- Closes the right side of a helicopter's tail gearbox and holds the end bearing of the output shaft.
- Datum: the gearbox's side face, z outward along the shaft.
- Gearbox bore: 50 mm. Four M4 threads on a 59 mm circle, at 45°.
- Bearing: 15 × 32 × 9 mm, sealed, from z −4 to 5. The shaft ends at z 5 and turns at 4,000 rpm.
- Load: about 600 N outward along the shaft, from rotor thrust and gear, and about 1 kN across it.
- Grease inside, weather outside; the joint gets liquid gasket.
- Six a year.

The bearing must sit true to the gearbox bore, so spigot and seat are turned together. A 49.96 mm spigot, 4 mm long, centres the cap. The seat is 31.99 mm, a light grip on the outer ring, and 9 mm deep, so the ring is held over its full width.

Thrust points outward, so the ring rests on a shoulder 3 mm wide. Behind it a 2.5 mm recess keeps the turning shaft end and inner ring off the floor. The end is closed, so this side needs no shaft seal.

A 68 × 6 mm flange takes the four screws. The thrust loads each with 600/4 = 150 N, little for M4. I use 6061 bar, painted outside; the flange holes are drilled on the mill.

The part in CadQuery (millimetres):

```python
"""Tail cap."""

import cadquery as cq

CLEAR = {3: 3.4, 4: 4.5, 5: 5.5, 6: 6.6, 8: 9, 10: 11, 12: 13.5}  # ISO 273 medium
SLIP = 0.04
SNUG = 0.01

BOX_BORE = 50
TAIL_BEARING, COVER_D, COVER_FLANGE = (15, 32, 9), 68, 6  # 6002, sealed; the box is packed with grease, and its covers are set in liquid gasket
TAIL_COVER_SCREWS = (4, 59, 45)  # count, bolt circle diameter, first angle

r = BOX_BORE / 2 - SLIP / 2
bore = (TAIL_BEARING[1] - SNUG) / 2
count, diameter, first = TAIL_COVER_SCREWS

# A flange with a spigot on z = 0, as a half section of (radius, z)
cover = (
    cq.Workplane("XZ")
    .polyline([
        (r - 0.5, -4), (r, -3.5), (r, 0),
        (COVER_D / 2, 0), (COVER_D / 2, COVER_FLANGE - 0.5), (COVER_D / 2 - 0.5, COVER_FLANGE),
        (23, COVER_FLANGE), (23, 9.5), (21.5, 11),
        (14, 11), (14, 12), (13, 13), (0, 13),
        (0, 7.5), (bore - 3, 7.5), (bore - 3, 5), (bore, 5),
        (bore, -3.5), (bore + 0.5, -4),
    ])
    .close()
    .revolve(360, (0, 0), (0, 1))
)

result = (
    cover
    .copyWorkplane(cq.Workplane("XY", origin=(0, 0, COVER_FLANGE)))
    .polarArray(diameter / 2, first, 360, count)
    .hole(CLEAR[4], COVER_FLANGE + 1)
)
```
